- Half of a clear, hollow capsule for a building block excavator. Capsules carry axles, gears and the arm, and the child should see the works.
- Datum: the capsule's centre. The halves meet in a plane through it.
- Eight-sided sockets, 12 mm across flats, push 7 mm onto the capsule along three square axes, one of them normal to the seam. They stop 24 mm from the centre.
- A 4 mm axle runs through the centre, normal to the seam. A 3 mm shaft and three 3 mm bearing legs leave along the other four directions, in the seam plane.
- Inside, a gear 29 mm across sits 9 mm from the centre. Hubs thrust on walls 22.6 mm out.
- One port carries up to 0.3 N m of twist when the arm is posed.
- Closed by a hand press, without glue. Dry indoor use.
- 120,000 a year.

The half must be clear and take knocks, so it is injection moulded in polycarbonate, with 1.4 mm of wall at the floors of the ports. That puts the thrust faces at 22.6 mm.

One shape serves for both halves. Each has two pegs and two holes, placed so that a half turned over meets its twin. The 1.66 mm pegs press into hexagonal holes 1.6 mm across flats, and touch only the six flats.

One whole port stands on the pole, and four half ports lie on the seam. The parting plane is the seam, so the core forms the inside and the half bores without slides. The grip ribs of the split ports lie along the seam, and a socket pushed over them keeps the halves shut.

The ports are bored 9.6 mm. Their floors are the bearings: 4.2 mm for the axle, and half holes of 3.2 mm for the shaft and the legs.

CAD program (CadQuery, mm):

```python
"""Capsule half."""

import cadquery as cq
from math import atan2, cos, radians, sin, tan

DRAFT = 0.6
SLOPE = tan(radians(DRAFT))
PLAY = 0.2  # running fits
PORT = 12
PORT_PLAY = 0.08  # across the flats
PORT_TIGHT = 0.1  # across the ribs
PORT_RIB = 2  # wide
PLUG_LENGTH = 7
PLUG_BORE = 9.6
LEAD_IN = 0.6
BLOCK = 20
PAD = 24  # from the capsule's centre to the foot of a port
PAD_R = 7.5
FACET = (15.8, 7.9)  # the corners between the pads
CAPSULE_WALL = 1.4
PEG_AT = 20.2
PEG_D = 1.6  # across the flats of its hexagonal hole
PEG_TIGHT = 0.06
PEG_LENGTH = 2.4
AXLE_D = 4
SHAFT_D = 3


def polar(r, angle):
    return r * cos(radians(angle)), r * sin(radians(angle))


def turned(points):
    """A round feature about Z, from its half section as radii and heights."""
    return cq.Workplane("XZ").polyline(points).close().revolve(360, (0, 0, 0), (0, 1, 0))


def octagon(across, length):
    """A drafted octagon with a lead-in, standing on z = 0."""
    return (
        cq.Workplane()
        .polygon(8, across / cos(radians(22.5)))
        .extrude(length, taper=DRAFT)
        .faces(">Z")
        .edges()
        .chamfer(LEAD_IN / 2)
    )


def plug(length):
    """The kit's plug, solid, standing on z = 0; its ribs look along y."""
    ribs = octagon(PORT + PORT_TIGHT, length).intersect(cq.Workplane().box(PORT_RIB, 2 * PORT, 3 * length))
    return ribs.union(octagon(PORT - PORT_PLAY, length))


def cored(d, z0, z1):
    """A drafted hole, d across at z0 and opening toward z1."""
    return turned([(0, z0), (d / 2, z0), (d / 2 + SLOPE * abs(z1 - z0), z1), (0, z1)])


def convex_polyhedron(points):
    """The solid whose facets lie on the planes that have all the points on one side."""
    facets = {}
    for i, a in enumerate(points):
        for j, b in enumerate(points[:i]):
            for c in points[:j]:
                normal = (cq.Vector(*b) - cq.Vector(*a)).cross(cq.Vector(*c) - cq.Vector(*a))
                if normal.Length < 1e-6:
                    continue
                x, y, z = normal.normalized().toTuple()
                heights = [x * (p[0] - a[0]) + y * (p[1] - a[1]) + z * (p[2] - a[2]) for p in points]
                if max(heights) < 1e-6 or min(heights) > -1e-6:
                    facets[tuple(p for p, h in zip(points, heights) if abs(h) < 1e-6)] = (x, y, z)

    faces = []
    for corners, normal in facets.items():
        centre = tuple(sum(values) / len(corners) for values in zip(*corners))
        plane = cq.Plane(origin=centre, normal=normal)

        def bearing(p):
            local = plane.toLocalCoords(cq.Vector(*p))
            return atan2(local.y, local.x)

        outline = [cq.Vector(*p) for p in sorted(corners, key=bearing)]
        faces.append(cq.Face.makeFromWires(cq.Wire.makePolygon(outline, close=True)))
    return cq.Workplane(obj=cq.Solid.makeSolid(cq.Shell.makeShell(faces)))


def capsule_hull(size):
    """The capsule's faceted outside, size times as large: six octagonal pads, and triangles between them."""
    signs = (-1, 1)
    far, near = FACET
    corners = [
        (i * x, j * y, k * z)
        for x, y, z in ((far, far, near), (far, near, far), (near, far, far))
        for i in signs
        for j in signs
        for k in signs
    ]
    for k in range(8):
        a, b = polar(PAD_R, 45 * k)
        out = PAD - SLOPE * abs(b)
        corners += [(a, b, PAD), (a, b, -PAD), (out, a, b), (-out, a, b), (a, out, b), (a, -out, b)]
    seam = FACET[0] + 0.2  # draft on the edges that cross the seam
    corners += [(x * seam, y * seam, 0) for x in signs for y in signs]
    return convex_polyhedron([tuple(v * size for v in p) for p in corners])


def make_capsule_half():
    """One whole port on the pole and four half ports on the seam, z = 0. Two halves, one turned over, are pressed together by their pegs;
    the sockets grip each half port by its ribs along the seam, and keep them shut. The pole's hole carries an axle, the seam's holes a shaft."""
    end = PAD + PLUG_LENGTH

    inside = capsule_hull(1 - CAPSULE_WALL / PAD)
    boss = cq.Solid.makeCone(1.7, 2, PAD)
    for a in range(45, 360, 90):  # bosses for the pegs
        inside = inside.cut(cq.Workplane(obj=boss.moved(cq.Location(cq.Vector(*polar(PEG_AT, a), 0)))))

    port = plug(PLUG_LENGTH + 0.5).translate((0, 0, PAD - 0.5))
    half = capsule_hull(1).union(port)
    side_port = port.rotate((0, 0, 0), (0, 1, 0), 90)
    for a in range(0, 360, 90):
        half = half.union(side_port.rotate((0, 0, 0), (0, 0, 1), a))
    half = half.intersect(cq.Workplane().rect(2 * end - 0.02, 2 * end - 0.02).extrude(2 * end, taper=DRAFT))
    half = half.cut(inside)
    half = half.cut(cored(PLUG_BORE, PAD, end))
    half = half.cut(cq.Workplane().circle((AXLE_D + PLAY) / 2).extrude(end, both=True))

    floor = (
        cq.Workplane("XZ")
        .polyline([(PAD - SLOPE * BLOCK, -BLOCK), (2 * end, -BLOCK), (2 * end, BLOCK), (PAD + SLOPE * BLOCK, BLOCK)])
        .close()
        .extrude(BLOCK, both=True)
    )
    shaft = cq.Workplane("YZ", origin=(PAD, 0, 0)).circle((SHAFT_D + PLAY) / 2).extrude(1.5 * CAPSULE_WALL, both=True)
    bore = cq.Workplane("YZ").circle(PLUG_BORE / 2).extrude(2 * end).intersect(floor).union(shaft)
    for a in range(0, 360, 90):
        half = half.cut(bore.rotate((0, 0, 0), (0, 0, 1), a))

    peg = (PEG_D + PEG_TIGHT) / 2
    dowel = turned([(0, 0), (peg, 0), (peg, LEAD_IN - PEG_LENGTH), (peg - LEAD_IN / 2, -PEG_LENGTH), (0, -PEG_LENGTH)])
    for a in (45, 225):
        half = half.union(dowel.translate((*polar(PEG_AT, a), 0)))
    holes = (
        cq.Workplane()
        .polarArray(PEG_AT, 135, 360, 2)
        .polygon(6, PEG_D / cos(radians(30)))
        .extrude(PEG_LENGTH + 0.5)
    )
    return half.cut(holes)


result = make_capsule_half()
```
